Design the left body panel of an advertising floor robot, 200 a year. Sizes are x from the centreline, y from the front, z from the floor.

It closes the flank from z = 248 to the roof at 1060, where the lid's edge is at x = 269. The nose meets it at y = 424 up to z = 693, then along a slope to y = 526 at z = 828. The rear cover meets it at y = 1052.

A screen 388 × 672 mm, centred at y = 806, z = 651, comes through flush at x = 394. Its tray, at x = 390, has M4 nuts at y = 806 ± 211, z = 651 and 651 ± 338. A bezel 454 × 708 mm goes on top. The general flank is at x = 360; like its neighbours' flanks, it flares out below z = 346 to a sill at x = 392. The flare's corners, at z = 306 and 259 before rounding, are rounded to 130 and 25 mm.

Behind the flank at y = 494 sit a 62 × 22 mm port block at z = 648 and a 68 × 186 mm speaker at z = 497. A beacon's M12 stud enters the roof strip at x = 302, y = 998. Public contact, mopping water.

The flank has to step out 34 mm round the screen and curve over into the roof in one skin. Vacuum-formed ABS gives that from a simple hollow tool, which suits 200 a year. The finished wall is 4 mm, so it fills the space from the tray at x = 390 to the screen's face at 394.

The surround is 466 × 720 mm to its sharp edges. These are rounded to 8 mm, so the bezel's rim just covers the start of the rounding. Its sides lean 4 degrees for release, and its root is rounded to 6 mm so that the sheet does not thin to a crease.

After forming, the edges and openings are routed. The screen's opening is 392 × 676 mm, 2 mm clear all round. Six 4.5 mm holes let the bezel's screws pass through into the tray, so the same screws hold bezel and panel. The speaker sounds through 3.5 mm holes in staggered rows. The front and rear edges stand 1 mm back from the seams' middles, and paint finishes it.

The part in FreeCAD (millimetres):

```python
"""Left panel."""

import math
import FreeCAD as App
import Part
from FreeCAD import Vector

SIDES = (1, -1)
WALL = 4
ROOT_R = 6
GAP = 2  # between neighbouring covers
SIDE_X, SILL_X, SHOULDER_X, LID_X = 360, 392, 336, 270
SHELL_Z, SHOULDER_Z, ROOF_Z = 248, 1029, 1060
FRONT_SEAM, KINK_SEAM, REAR_SEAM = 526, 424, 1052  # y of the seams' middles
KINK_Z, KINK_R = (693, 828), 20
FLANK = [(SILL_X, 150, 0), (SILL_X, 259, 25), (SIDE_X, 306, 130)]  # x, z, radius: the sill and its flare
SHOULDER = [(SIDE_X, SHOULDER_Z, 12), (SHOULDER_X, ROOF_Z - 3, 12)]
SCREEN_Y, SCREEN_Z, SURROUND_X = 806, 651, 394
BEZEL = (454, 708)
LCD = (388, 672)
BEZEL_SCREWS = [(u * 211, v * 338) for u in SIDES for v in (-1, 0, 1)]
PORT_AT = (494, 648)
PORT_BLOCK = (62, 22)
GRILLE_AT, GRILLE, GRILLE_PITCH, GRILLE_HOLE = (494, 497), (64, 180), 7.5, 3.5
BEACON_AT = (302, 998)
CLEAR = {3: 3.4, 4: 4.5, 5: 5.5, 6: 6.6, 8: 9, 10: 11}  # clearance holes
X = Vector(1, 0, 0)
Y = Vector(0, 1, 0)
Z = Vector(0, 0, 1)


def tan(degrees):
    return math.tan(math.radians(degrees))


def outline(place, corners, inset=0.0):
    """A wire through corners (u, v) or (u, v, radius) on a plane, drawn in by inset all round."""
    points = [Vector(c[0], c[1], 0) for c in corners]
    hand = math.copysign(1, sum(a.cross(b).z for a, b in zip(points, points[1:] + points[:1])))
    runs = []
    for k, corner in enumerate(corners):
        come = (points[k] - points[k - 1]).normalize()
        go = (points[(k + 1) % len(points)] - points[k]).normalize()
        turn = math.atan2(come.cross(go).z, come.dot(go))
        tip = points[k] + Z.cross(come + go) * (hand * inset / (1 + come.dot(go)))
        r = corner[2] - inset * hand * math.copysign(1, turn) if corner[2:] and corner[2] else 0
        leg, rise = r * math.tan(abs(turn) / 2), r / math.cos(turn / 2) - r
        run = [tip - come * leg, tip + (go - come).normalize() * rise, tip + go * leg] if r > 0 else [tip]
        runs.append([place.multVec(p) for p in run])
    edges = []
    for run, following in zip(runs, runs[1:] + runs[:1]):
        if len(run) > 1:
            edges.append(Part.Arc(*run).toShape())
        if (following[0] - run[-1]).Length > 1e-6:
            edges.append(Part.LineSegment(run[-1], following[0]).toShape())
    return Part.Wire(edges)


def oblong(w, h, r=0, at=(0, 0)):
    return [(at[0] + u * w / 2, at[1] + v * h / 2, r) for u, v in ((1, -1), (1, 1), (-1, 1), (-1, -1))]


def across(y):
    """The plane of x and z at y; it faces the front."""
    return App.Placement(Vector(0, y, 0), App.Rotation(X, 90))


def along(x):
    """The plane of y and z at x; it faces +x."""
    return App.Placement(Vector(x, 0, 0), App.Rotation(Vector(1, 1, 1), 120))


def holes(body, d, points, way=Z, reach=30):
    """Drills the body, reach to either side of each point."""
    return body.cut([Part.makeCylinder(d / 2, 2 * reach, p - way * reach, way) for p in points])


def plinth(top, corners, depth, taper, edge, inset):
    """A body under x = top that widens by taper on its way down, with a rounded top edge."""
    less = inset / math.cos(math.radians(taper))
    body = Part.makeLoft([outline(along(top - depth), corners, less - depth * tan(taper)),
                          outline(along(top - inset), corners, less - inset * tan(taper))], True, True)
    rim = [e for e in body.Edges if e.BoundBox.XMin > top - inset - 0.1]
    return body.makeFillet(edge - inset, rim)


def seam_line(shift):
    """y, z of the seam between nose and side panel, moved rearward by shift."""
    return [(KINK_SEAM + shift, SHELL_Z),
            (KINK_SEAM + shift, KINK_Z[0] - shift / 3, KINK_R - shift),
            (FRONT_SEAM + shift, KINK_Z[1] - shift / 3, KINK_R + shift),
            (FRONT_SEAM + shift, ROOF_Z + 20)]


def side_body(inset=0.0):
    """The left flank with the screen's surround."""
    profile = outline(across(KINK_SEAM - 20 + inset),
                      [*FLANK, *SHOULDER, (LID_X - 40, ROOF_Z + 2, 0), (LID_X - 40, 150, 0)], inset)
    side = Part.Face(profile).extrude(Y * (REAR_SEAM - KINK_SEAM + 40 - 2 * inset))
    surround = plinth(SURROUND_X, oblong(BEZEL[0] + 12, BEZEL[1] + 12, 20, (SCREEN_Y, SCREEN_Z)),
                      SURROUND_X - SIDE_X + 12, 4, 8, inset)
    side = side.fuse(surround).removeSplitter()
    # the root of the surround, below its walls and clear of the flank's ends
    reach = BEZEL[0] / 2 + 12
    root = [e for e in side.Edges
            if e.BoundBox.XMax < SURROUND_X - 14
            and e.BoundBox.YMin > SCREEN_Y - reach and e.BoundBox.YMax < SCREEN_Y + reach]
    return side.makeFillet(ROOT_R + inset, root)


def grille_holes():
    """y, z of the speaker's perforation: staggered rows in a slot."""
    spots = [((i + j % 2 / 2) * GRILLE_PITCH, j * GRILLE_PITCH) for j in range(-12, 13) for i in range(-5, 5)]
    straight = (GRILLE[1] - GRILLE[0]) / 2
    return [(GRILLE_AT[0] + u, GRILLE_AT[1] + v) for u, v in spots
            if math.hypot(u, max(abs(v) - straight, 0)) <= GRILLE[0] / 2 - 1]


def beacon_seat():
    """The beacon's point on the sloping roof, and the way out of the skin there."""
    x, z = SHOULDER[1][:2]
    slope = (ROOF_Z + 2 - z) / (LID_X - 40 - x)
    point = Vector(BEACON_AT[0], BEACON_AT[1], z + slope * (BEACON_AT[0] - x))
    return point, Vector(-slope, 0, 1).normalize()


def make_left_panel():
    bounds = outline(along(LID_X + GAP), [*seam_line(GAP / 2), (REAR_SEAM - GAP / 2, ROOF_Z + 20),
                                          (REAR_SEAM - GAP / 2, SHELL_Z)])
    panel = side_body().common(Part.Face(bounds).extrude(X * 200))
    panel = panel.cut(side_body(WALL))
    lcd = outline(along(SURROUND_X - 2 * WALL), oblong(LCD[0] + 4, LCD[1] + 4, 6, (SCREEN_Y, SCREEN_Z)))
    panel = panel.cut(Part.Face(lcd).extrude(X * 20))
    port = outline(along(SIDE_X - 2 * WALL), oblong(PORT_BLOCK[0] + 4, PORT_BLOCK[1] + 4, 6, PORT_AT))
    panel = panel.cut(Part.Face(port).extrude(X * 20))
    panel = holes(panel, CLEAR[4], [Vector(SURROUND_X, SCREEN_Y + u, SCREEN_Z + v) for u, v in BEZEL_SCREWS], X, 6)
    panel = holes(panel, GRILLE_HOLE, [Vector(SIDE_X, y, z) for y, z in grille_holes()], X, 6)
    point, way = beacon_seat()
    return holes(panel, 12.5, [point], way, 10)


result = make_left_panel()
Part.show(result)
```
